- Keeps a slip ring's spindle from turning while the hollow shaft round it rotates, and protects its 2 mm lead. For a robot's forearm.
- Datum: shaft axis at the rear face of the fixed motor plate, z forward.
- Shaft bore: 6.2, open at the rear at z = −7.
- Spindle: 4 across, end at z = 12.8, with two flats 3 apart over the last 2.5 mm.
- Plate, 5 thick: 2.4 mm holes at (12.5, −3) and (16.5, −13), M2 thread at (14.5, −8).
- Turning parts to clear: magnet, 12 across, z −7 to −3; circlip, radius 8.1, z −1.8 to −0.8.
- Fixed parts to clear: motor, 16 across, behind the plate at (14.1, 9.2); circuit board edge at x = 10 for y below −4.6; screw head, 3.8 across and 2 high, on the plate's rear face at (11.5, −13.5).
- Drag 10 N mm at most. The slip ring's own bearings must not be forced.
- 150 a year.

The spindle lies 19.8 mm inside a turning shaft, so the stay has to reach round the magnet and in from behind. A post stands between circlip and motor. A 2 mm arm crosses behind the magnet with 0.5 mm to spare. From it a tube runs up the bore, 5.4 mm outside, which leaves 0.4 mm all round. Its 3 mm bore sleeves the lead.

The tube ends in a fork 3.2 mm wide that overlaps the flats by 2 mm. The 0.2 mm of play lets it float, so it takes the drag without loading the ring's bearings. The drag puts 10 / 2.65 = 3.8 N on each prong; with a 1.5 mm lever on 0.43 mm³ that is 13 MPa.

Two 2.2 mm pegs place the foot, and one M2 screw between them holds it. The piece is sintered in PA12, lying down, so that the prongs bend along the layers.

The model, in CadQuery:

```python
"""Forearm slip ring stay.

z counts from the elbow joint's axis: the brief's datum, the plate's rear face, lies at z = 44.7.
"""

import math
import cadquery as cq

LEAD = 0.4  # lead-in chamfer
CLEAR = {1.6: 1.8, 2: 2.4, 2.5: 2.9, 3: 3.4, 4: 4.5}  # clearance holes, ISO 273
TAIL_PROUD = 0.8
TAIL_MARGIN = 1.2
CLIP = 1
ROLL_MAGNET = (8, 4)  # bore and width
SLIP_ROTOR = (4, 3)
SLIP_FLATS = (3, 2.5)  # two flats on its spindle: across, length
STAY_TUBE, STAY_ARM = (3, 5.4), (2, 1)  # the stay that holds the spindle: bore and outside of its tube; its arm's thickness, and how far its side lies past the axis
STAY_POST, STAY_FOOT, STAY_PEG = ((8.7, 12.5), (-4, 0.5)), (5, 4), 3  # the post, between circlip and motor; width and height of the foot; length of its pegs
STAY_PLAY, STAY_GAP = 0.2, 0.5  # of the fork on the flats and of a peg in the plate; to magnet and both ends of the flats

plate, slip_z = 44.7, 60.5
pegs = [(12.5, -3), (16.5, -13)]
(x0, y0), (x1, y1) = pegs
stay_screw = ((x0 + x1) / 2, (y0 + y1) / 2)  # Midway between the pegs of the slip ring's stay.

width, height = STAY_FOOT
(inner, outer), (low, high) = STAY_POST
(thick, side), r = STAY_ARM, STAY_TUBE[1] / 2
magnet = plate - TAIL_PROUD - CLIP - TAIL_MARGIN - ROLL_MAGNET[1]
front = magnet - STAY_GAP
back, root = front - thick, slip_z - SLIP_ROTOR[1] - STAY_GAP
tip, jaw, peg = root + SLIP_FLATS[1], (SLIP_FLATS[0] + STAY_PLAY) / 2, (CLEAR[2] - STAY_PLAY) / 2
fork = [(jaw, root), (jaw, tip - LEAD), (jaw + LEAD, tip)]

foot = (
    cq.Workplane("XY", origin=(*stay_screw, plate))
    .slot2D(math.hypot(x1 - x0, y1 - y0) + width, width, math.degrees(math.atan2(y1 - y0, x1 - x0)))
    .extrude(-height)
)
peg_pair = (
    cq.Workplane("XY", origin=(0, 0, plate))
    .pushPoints(pegs)
    .circle(peg)
    .extrude(STAY_PEG)
    .faces(">Z")
    .edges()
    .chamfer(LEAD)
)
post = (
    cq.Workplane("XY", origin=(0, 0, front))
    .moveTo((inner + outer) / 2, (low + high) / 2)
    .rect(outer - inner, high - low)
    .extrude(plate - front)
)
arm = (
    cq.Workplane("XY", origin=(0, 0, back))
    .polyline([(0, -side), (outer, -side), (outer, high), (0, r)])
    .close()
    .extrude(thick)
)
tube = cq.Workplane("XY", origin=(0, 0, back)).circle(r).extrude(tip - back)

bore = cq.Workplane("XY", origin=(0, 0, back)).circle(STAY_TUBE[0] / 2).extrude(tip - back)
mouth = STAY_TUBE[0] / 2 + LEAD
lead_in = (
    cq.Workplane("XZ")
    .polyline([(0, back), (mouth, back), (0, back + mouth)])
    .close()
    .revolve(360, (0, 0, 0), (0, 1, 0))
)
slot = (
    cq.Workplane("YZ")
    .polyline(fork + [(-y, z) for y, z in fork[::-1]])
    .close()
    .extrude(r, both=True)
)
screw_hole = cq.Workplane("XY", origin=(*stay_screw, plate)).circle(CLEAR[2] / 2).extrude(-height)

stay = (
    foot.union(peg_pair)
    .union(post)
    .union(arm)
    .union(tube)
    .cut(bore)
    .cut(lead_in)
    .cut(slot)
    .cut(screw_hole)
)

result = stay
```
